Each arm of a folding drone turns by hand through 120 degrees on a pin. Four go into each craft: 200,000 a year.

Take z = 0 at the underside of the arm's knuckle. The knuckle's bore is 3.00 mm, from z 0 to 11. The pin stands in two blind sockets of the body, both 2.98 mm: one from z 12.0 up to 16.4, the other from z −1.95 down to −5.2. The bore's upper end and the mouths of both sockets are bevelled 0.3 mm at 45 degrees. Between knuckle and upper socket is a round space 6 mm across.

A detent ring, bore 3.1, lies under the knuckle with its lower face at z −1.15. A spring pushes ring and knuckle apart with up to 32 N, and the pin must hold them together. An E-clip DIN 6799 size 2.3, 0.6 thick, goes under the ring, in a space 0.8 high. Rotor thrust bends the joint with 0.38 N m. The hinge is greased and used outdoors in dry weather.

The pin needs a shoulder above the knuckle and a clip below the ring. Turned from bar, the shoulder would mean cutting away most of a 5 mm rod, 200,000 times a year. I have it cold headed from wire in bolt steel, then grooved and zinc plated.

The shank is 2.96 mm, a push fit in the sockets, and leaves the knuckle 0.04 mm of play. It is 21 mm long, from z −4.9 to 16.1, so it stops 0.3 mm short of both socket floors. The collar is 5 mm across and 0.9 mm thick, which leaves 0.1 mm under the upper socket.

The groove, 2.3 mm across and 0.65 mm wide, is the weakest section. The sockets react with 0.38 N m / 17.8 mm = 21 N, which acts 2.5 mm away: 53 N mm on 1.19 mm³ gives 44 MPa. The spring adds 8 MPa. The steel carries that easily. Chamfered ends find the sockets.

The model, in build123d:

```python
"""Hinge pin."""

from build123d import *

KNUCKLE_H = 11
PIN_D = 2.96
PIN_Z = (-4.9, 16.1)
COLLAR_D, COLLAR_T = 5, 0.9
CLIP_T = 0.6
GROOVE_D = 2.3
RING_T = 1
RING_GAP = 0.15


def on_xy(z):
    return lambda a, b: Vector(a, b, z(a, b) if callable(z) else z)


def cone(at, start, end, d0, d1=None, on=on_xy):
    """A cylinder, or a cone from d0 to d1, square to the plane."""
    a, b = on(start)(*at), on(end)(*at)
    plane = Plane(a, z_dir=b - a)
    return Solid.make_cylinder(d0 / 2, (b - a).length, plane) if d1 is None else Solid.make_cone(d0 / 2, d1 / 2, (b - a).length, plane)


def tube(d, bore, z0, z1):
    return cone((0, 0), z0, z1, d).cut(cone((0, 0), z0, z1, bore))


def cut(*solids):
    add(list(solids), mode=Mode.SUBTRACT)


CLIP_Z = -RING_GAP - RING_T - CLIP_T
GROOVE_Z = (CLIP_Z, CLIP_Z + CLIP_T + 0.05)


def pin_profile():
    """The hinge pin as headed, before its groove is rolled."""
    r, collar, top, blend, (foot, tip) = PIN_D / 2, COLLAR_D / 2, KNUCKLE_H + COLLAR_T, 0.2, PIN_Z
    return [(0, foot), (r - 0.3, foot), (r, foot + 0.3), (r, KNUCKLE_H - blend), (r + blend, KNUCKLE_H), (collar - blend, KNUCKLE_H), (collar, KNUCKLE_H + blend),
            (collar, top - blend), (collar - blend, top), (r + blend, top), (r, top + blend), (r, tip - 0.3), (r - 0.3, tip), (0, tip)]


with BuildPart() as pin:
    with BuildSketch(Plane.XZ):
        Polygon(*pin_profile(), align=None)
    revolve(axis=Axis.Z)
    cut(tube(COLLAR_D, GROOVE_D, *GROOVE_Z))

result = pin.part
```
